A wheeled medical cart stands on four removable legs, and this part holds two of them, one at each end. It lies across the frame between two side plates, 198 mm apart inside, and is welded to both. Each leg enters with a spigot 31.9 mm in diameter and 48 mm long, and its 42 mm collar stops on the part's end face through a hole in the side plate. An M8 screw from above enters the spigot 37 mm from that face. The leg must not turn or work loose. A caster can carry 520 N at up to 222 mm from the spigot's axis, which twists the leg with 115 N m. Above the part the frame is still open when the legs are fitted. The yearly need is 400.

The torque has to go from a round spigot into a welded frame, and a solid bar does that with the least work. I saw 50 mm bright square bar of S235 to 198 mm and bore both ends to 32 mm, 50 mm deep. Each bore keeps at least 9 mm of steel round it, and the middle 98 mm stay solid.

The M8 screw only draws the spigot up against its bore. Its hole is 9 mm wide, so it does not fight the collar over the leg's position. Friction is not to be trusted with 115 N m, so a 10 mm pin crosses bar and spigot 16 mm from the end. In the bar's 9 mm walls, whose middles lie 41 mm apart, the pin presses with 115 / 0.041 = 2.8 kN, or 31 MPa.

Welding pulls the bores a little, so the pin holes are drilled and reamed last, through bar and leg together, with the cart levelled.

The part in build123d (millimetres):

```python
"""Axle bar. Square bar across the frame, bored at both ends for the legs."""

import math
from collections import namedtuple
from build123d import *

RIM_X = 99
LEG_SPIGOT = 32
LEG_SPIGOT_L = 48
LEG_PIN_X = 16
LEG_PIN = 10
LEG_SCREW_X = 37
AXLE_BAR = 50
CLEAR = {2.5: 2.9, 3: 3.4, 4: 4.5, 5: 5.5, 6: 6.6, 8: 9}
DOWN = (0, 0, -1)
Bore = namedtuple("Bore", "at along d depth through tap thread sink counter ream", defaults=(True, 0, 0, 0, None, False))


def clearance(at, along, size, depth, **more):
    return Bore(at, along, CLEAR[size], depth, **more)


def mouth(hole, lift=0):
    """The place of a screw whose head lies on the hole's mouth."""
    return Plane(Vector(hole.at) - Vector(hole.along) * lift, z_dir=-Vector(hole.along)).location


def hole_solid(h):
    r, end = (h.tap or h.d) / 2, -h.depth
    if h.sink:
        wall = [(h.sink / 2, 0.5), (h.sink / 2, 0), (r, r - h.sink / 2)]
    elif h.counter:
        wall = [(h.counter[0] / 2, 0.5), (h.counter[0] / 2, -h.counter[1]), (r, -h.counter[1])]
    else:
        wall = [(r, 0.5)]
    if h.through:
        wall += [(r, end - 0.5), (0, end - 0.5)]
    else:
        wall += [(r, -h.thread), (h.d / 2, -h.thread)] if h.tap else []
        wall += [(h.d / 2, end), (0, end - h.d / 2 / math.tan(math.radians(70)))]
    face = Face(Wire.make_polygon([(x, 0, z) for x, z in [(0, 0.5), *wall]]))
    return Solid.revolve(face, 360, Axis.Z).moved(mouth(h))


def drill(holes):
    add([hole_solid(h) for h in holes], mode=Mode.SUBTRACT)


def chamfered(corners):
    """A closed outline; a corner with a third number is broken by that much."""
    points = []
    for before, corner, after in zip(corners[-1:] + corners[:-1], corners, corners[1:] + corners[:1]):
        here = Vector(corner[:2])
        points += [here + (Vector(other[:2]) - here).normalized() * corner[2] for other in (before, after)] if len(corner) > 2 else [here]
    return [(p.X, p.Y) for p in points]


def outline(corners, plane=Plane.XY):
    """A sketch through corners; a corner with a third number is rounded with that radius."""
    with BuildSketch(plane) as sketch:
        with BuildLine():
            Polyline(*[c[:2] for c in corners], close=True)
        make_face()
        for c in (c for c in corners if len(c) > 2):
            fillet(sketch.vertices().sort_by_distance((c[0], c[1], 0))[0], c[2])
    return sketch.sketch


def section(corners):
    """The half section (radius, z) of a round piece."""
    return outline(chamfered(corners), Plane.XZ)


def turned(profile):
    with BuildPart() as part:
        revolve(section(profile), Axis.Z)
    return part.part


def axle_holes():
    """At each end the screw that draws the leg's spigot against its bore; it has 0.5 of play all round, so that the collar alone places the leg."""
    return [clearance((side * (RIM_X - LEG_SCREW_X), 0, AXLE_BAR / 2), DOWN, 8, AXLE_BAR / 2 - 12) for side in (-1, 1)]


def axle_pin_holes():
    """For the pins that take the legs' torque: drilled and reamed through bar and leg together, with the legs screwed fast and levelled in the welded frame."""
    return [Bore((side * (RIM_X - LEG_PIN_X), 0, AXLE_BAR / 2), DOWN, LEG_PIN, AXLE_BAR, ream=True) for side in (-1, 1)]


socket = turned([(0, RIM_X - LEG_SPIGOT_L - 2), (LEG_SPIGOT / 2, RIM_X - LEG_SPIGOT_L - 2), (LEG_SPIGOT / 2, RIM_X - 1), (LEG_SPIGOT / 2 + 1, RIM_X), (0, RIM_X)])
with BuildPart() as part:
    Box(2 * RIM_X, AXLE_BAR, AXLE_BAR)
    add([socket.moved(Rot(0, turn, 0)) for turn in (90, -90)], mode=Mode.SUBTRACT)
    drill(axle_holes() + axle_pin_holes())

result = part.part
```
